Under the heads of two 3/8 in bolts, 30 mm apart, a plate has to spread their pull of 17.8 kN each over the back of a nylon jaw that clamps two cables. It lies in a pocket 55 mm long and 32 mm wide, centred on the bolts, whose floor is a convex cylinder of 49 mm radius with its axis parallel to the line of bolts; the load must reach contact blades behind that floor, at 5 and 25.5 mm either side of centre. A washer of 20.6 mm outside and 10.3 mm bore sits under each head. The jaw rocks up to 10° across the line of bolts, which moves each bolt about 5 mm either way where it passes the plate. The connector hangs outdoors, and 50,000 plates are needed a year.

The plate is 54 × 31 mm, so it reaches over the outer blades and drops into the pocket with a little play. Its underside matches the 49 mm floor. The outer face is a concentric arch, so the washers stand on its crown, which rolls under them as the jaw rocks.

Each bolt gets a slot of 10.5 × 20 mm, which allows the 5 mm of travel either way and leaves 5.5 mm of steel at the plate's edge. The slots cost strength: 33 mm of the length remains on the crown line. At 6 mm thick, the bending stress is 17,800 × 7.75 / (33 × 6² / 6) = 700 MPa with the jaw level, and I estimate up to 850 fully rocked. Structural steel would yield, so I use C45, spring tempered to a yield of about 1,250 MPa.

It is pierced and blanked flat, then arched, trimmed and hardened. Zinc flake protects it outdoors.

The model, in FreeCAD:

```python
"""Top plate. The washers stand on its crown, which rolls under them as the jaw rocks; the bolts move in its slots.

It is drawn upside down, centred between the bolts: the crown faces -Z, at z = -14, and the pocket's floor peaks at z = -8.
"""

import FreeCAD as App
import Part
from FreeCAD import Vector

LENGTH = 70
ARCH_H = 15
ARCH_R = 56
RECESS_DEPTH = 7
PLATE_L, PLATE_W, PLATE_CORNER = 54, 31, 2
TOP_T, TOP_SLOT_W, TOP_SLOT_L = 6, 10.5, 20
BOLT_X = 15
ARCH_Z = ARCH_R - ARCH_H  # height of the axis that the pocket's floor and both faces of the plate share
BED_R = ARCH_R - RECESS_DEPTH
BOLTS = [(-BOLT_X, 0), (BOLT_X, 0)]


def roller(radius, z):
    """A long cylinder along x."""
    return Part.makeCylinder(radius, 2 * LENGTH, Vector(-LENGTH, 0, z), Vector(1, 0, 0))


def arched_plate(thickness):
    """The plate before its slots are cut: it beds on the pocket's floor over its whole underside."""
    plate = Part.makeBox(PLATE_L, PLATE_W, 2 * ARCH_H, Vector(-PLATE_L / 2, -PLATE_W / 2, -2 * ARCH_H))
    corners = [e for e in plate.Edges if e.BoundBox.ZLength > ARCH_H]
    plate = plate.makeFillet(PLATE_CORNER, corners)
    return plate.common(roller(BED_R + thickness, ARCH_Z).cut(roller(BED_R, ARCH_Z)))


def slot(x, y):
    """A bolt's slot, long along y."""
    r = TOP_SLOT_W / 2
    h = TOP_SLOT_L / 2 - r
    a, b = Vector(x + r, y - h, 0), Vector(x + r, y + h, 0)
    c, d = Vector(x - r, y + h, 0), Vector(x - r, y - h, 0)
    outline = Part.Wire([
        Part.LineSegment(a, b).toShape(),
        Part.Arc(b, Vector(x, y + h + r, 0), c).toShape(),
        Part.LineSegment(c, d).toShape(),
        Part.Arc(d, Vector(x, y - h - r, 0), a).toShape(),
    ])
    return Part.Face(outline).extrude(Vector(0, 0, -2 * ARCH_H))


result = arched_plate(TOP_T).cut([slot(x, y) for x, y in BOLTS])
Part.show(result)
```
